Two of a drone's arms carry a green position light at the tip, so that the pilot can tell which way it faces. This part covers the light and closes the end of the motor housing.

Distances run along the arm from the housing's end face.
- The housing is split lengthwise and closes round the part. Its bore is 28.2 mm, with a groove of 31.2 mm diameter from 2.9 to 6.1 mm inside.
- A round lamp board, 24 mm across and 1.6 mm thick, shines outward and must be held within the part.
- The light must show from ahead and from the sides.
- Sunlight, rain, hosing down.

Quantity: 600 a year.

It has to show green light, locate the board and stay put without screws. I turn it from green acrylic rod, which is clear enough and weathers well; 600 a year doesn't call for a mould.

A flange of 31 mm, 3 mm thick, lies in the housing's groove and is trapped when the halves close. It has 0.2 mm of play there, as the body has in the bore, and dry it would let water past, so I have the flange bedded all round in neutral-cure silicone as the halves close. Whoever opens the housing later must cut the silicone and bed the flange afresh. The body is 28 mm and stands 10 mm out of the housing, so light leaves through its side wall as well as its end.

It is a cup, open toward the board. A recess of 24.2 mm, 2 mm deep, takes the board, which rests on a ledge where the bore narrows to 22.2 mm. That leaves a side wall of 2.9 mm, close to the 3 mm end. The outer edge is rounded to 7 mm, and the inside corner slopes to follow it.

The recess locates the board but doesn't hold it: the board is 0.2 mm smaller and could drop out at the back. So it is glued in, before the part goes into the housing, with a bead of the same silicone round its edge, for which the recess leaves 0.4 mm of depth behind the board.

The model, in CadQuery:

```python
"""Green lens. Z runs outward along the arm; the housing's end face is at z = 53."""
# Neutral-cure silicone, not drawn, beds the flange in the housing's groove and glues the board into its recess.

import cadquery as cq

LENS_D, LENS_FLANGE_D, LENS_START, LENS_FLANGE, LENS_END = 28, 31, 47, 3, 63
LIGHT_BOARD_D = 24

r, seat = LENS_D / 2, LIGHT_BOARD_D / 2 + 0.1
lens = (
    cq.Workplane("XZ")
    .moveTo(seat, LENS_START)
    .lineTo(LENS_FLANGE_D / 2, LENS_START)
    .lineTo(LENS_FLANGE_D / 2, LENS_START + LENS_FLANGE)
    .lineTo(r, LENS_START + LENS_FLANGE)
    .lineTo(r, LENS_END - 7)
    .tangentArcPoint((r - 7, LENS_END), relative=False)
    .lineTo(0, LENS_END)
    .lineTo(0, LENS_END - 3)
    .lineTo(seat - 3.5, LENS_END - 3)
    .lineTo(seat - 1, LENS_END - 6)
    .lineTo(seat - 1, LENS_START + 2)
    .lineTo(seat, LENS_START + 2)
    .close()
    .revolve(360, (0, 0, 0), (0, 1, 0))
)

result = lens
```
